Between base and display, a guide robot has a waist that houses its computer and depth camera. Design the cover round it. Datum: the floor under the drive axle's middle, in mm.

- Lower edge at 275, matching an outline of 494 x 640 with R68 corners.
- Above: the display's neck plate, 468 x 420, underside at 451, with six 4.5 holes at x = ±215 and y = 0, ±150.
- Eight 16 mm posts carry that plate, at (±122, -120), (±122, 170), (±162, -70) and (±162, 140). The cover must take none of their load.
- Front middle: a camera frame 81 wide and 164.5 high, top corners rounded 13.5, open at the lower edge.
- Behind each side wall: a hand hollow 160 wide, from 69 to 149 up the wall. The cover gives the fingers their lip; staff pull with 60 N in all.
- A fan inside moves the heat of about 25 W.
- 200 a year; one-sided tooling only.

One-sided tooling points to thermoforming: ABS over a raised tool, trimmed on a router. The draw is 176 mm deep and stretches a footprint of 0.31 m² to a surface of 0.67 m², so 3 mm sheet would end at 1.4 mm on average. The cover therefore starts as 6 mm sheet, blown into a bubble first so that it thins evenly; that leaves 2.8 mm, close to the 3 mm drawn. The walls lean in 3 degrees so that the cover leaves the tool, and the upper edge is rounded 10 mm.

The top is a rim rather than a lid. Its opening of 350 x 390 mm clears the outermost posts by 5 mm, so they meet the neck plate directly and the cover only hangs under it by six screws.

The hand openings are 160 x 70 mm, 10 mm less high than the hollows behind them. The sheet left above each opening is the lip for the fingers. The camera opening is cut 82 mm wide, which leaves 0.5 mm each side of its frame.

For the fan's air there are 24 slots in the rear wall and six in each side, all 60 x 5 mm. The router cuts each wall with the opposite one lying flat on the table, so the cuts stand 6 degrees off square to the sheet.

CAD program (build123d, mm):

```python
"""Waist cover."""

import functools
from build123d import *

WIDTH, CORNER_R = 494, 68
DEPTH = 640
WALL = 3
DRAFT = 3
WAIST_Z = 275
NECK_Z = 451
WAIST_EDGE_R = 10
WAIST_OPENING = (350, 390, 20)
EYE_W = 82
EYE_H = 165
EYE_R = 14
GRIP_SIZE, GRIP_V = (160, 70), 104
WAIST_VENT, WAIST_VENTS = (60, 5), [(u, v) for u in (-70, 0, 70) for v in (30, 45)]
FAN_VENTS = [(u, v) for u in (-145, -80, 80, 145) for v in range(45, 121, 15)]
CLEAR = {3: 3.4, 4: 4.5, 5: 5.5, 6: 6.6}


def pair(x, *rest):
    return [(-x, *rest), (x, *rest)]


SADDLE_RIBS = 75
SADDLE_SCREWS = [(215, k * SADDLE_RIBS) for k in (-2, 0, 2)]
NECK_SCREWS = [p for x, y in SADDLE_SCREWS for p in pair(x, y)]
HALF_TURN = Rot(0, 0, 180)
WAIST_FRONT = Pos(0, -DEPTH / 2, WAIST_Z) * Rot(90 - DRAFT, 0, 0)
WAIST_REAR = HALF_TURN * WAIST_FRONT
WAIST_SIDES = [Rot(0, 0, a) * Pos(0, -WIDTH / 2, WAIST_Z) * Rot(90 - DRAFT, 0, 0) for a in (-90, 90)]


def holes(points, d):
    with BuildSketch() as sketch:
        with Locations(*[p[:2] for p in points]):
            Circle(d / 2)
    return sketch.sketch


def plan(inset):
    with BuildSketch() as sketch:
        RectangleRounded(WIDTH - 2 * inset, DEPTH - 2 * inset, CORNER_R - inset)
    return sketch.sketch


@functools.cache
def waist_body(inset):
    with BuildPart() as body:
        extrude(Plane.XY.offset(WAIST_Z) * plan(inset), amount=NECK_Z - WAIST_Z - inset, taper=DRAFT)
        fillet(body.faces().sort_by(Axis.Z)[-1].edges(), WAIST_EDGE_R - inset)
    return body.part


def arch(grow, foot=0):
    """The outline of the camera opening: rounded at the top, open at the cover's lower edge."""
    with BuildSketch() as sketch:
        with Locations((0, foot)):
            Rectangle(EYE_W + 2 * grow, EYE_H + grow - foot, align=(Align.CENTER, Align.MIN))
        fillet(sketch.vertices().group_by(Axis.Y)[-1], EYE_R + grow)
    return sketch.sketch


def waist_vents(places):
    with BuildSketch() as sketch:
        with Locations(*places):
            SlotOverall(*WAIST_VENT)
    return sketch.sketch


def grip_opening():
    with BuildSketch() as sketch:
        with Locations((0, GRIP_V)):
            RectangleRounded(*GRIP_SIZE, 12)
    return sketch.sketch


def trim_plane(wall, v):
    """The openings of a wall are cut square to the wall opposite, on which the cover lies; they are true at height v."""
    return wall * Pos(0, v) * Rot(2 * DRAFT, 0, 0) * Pos(0, -v)


with BuildPart() as cover:
    add(waist_body(0))
    add(waist_body(WALL), mode=Mode.SUBTRACT)
    with BuildSketch(Plane.XY.offset(NECK_Z)):
        RectangleRounded(*WAIST_OPENING)
        add(holes(NECK_SCREWS, CLEAR[4]))
    extrude(amount=-2 * WALL, mode=Mode.SUBTRACT)
    extrude(trim_plane(WAIST_FRONT, EYE_H) * arch(0, -5), amount=8 * WALL, both=True, mode=Mode.SUBTRACT)
    extrude(trim_plane(WAIST_REAR, GRIP_V) * waist_vents(FAN_VENTS), amount=4 * WALL, both=True, mode=Mode.SUBTRACT)
    for side in WAIST_SIDES:
        for openings in (waist_vents(WAIST_VENTS), grip_opening()):
            extrude(trim_plane(side, GRIP_V) * openings, amount=4 * WALL, both=True, mode=Mode.SUBTRACT)

result = cover.part
```
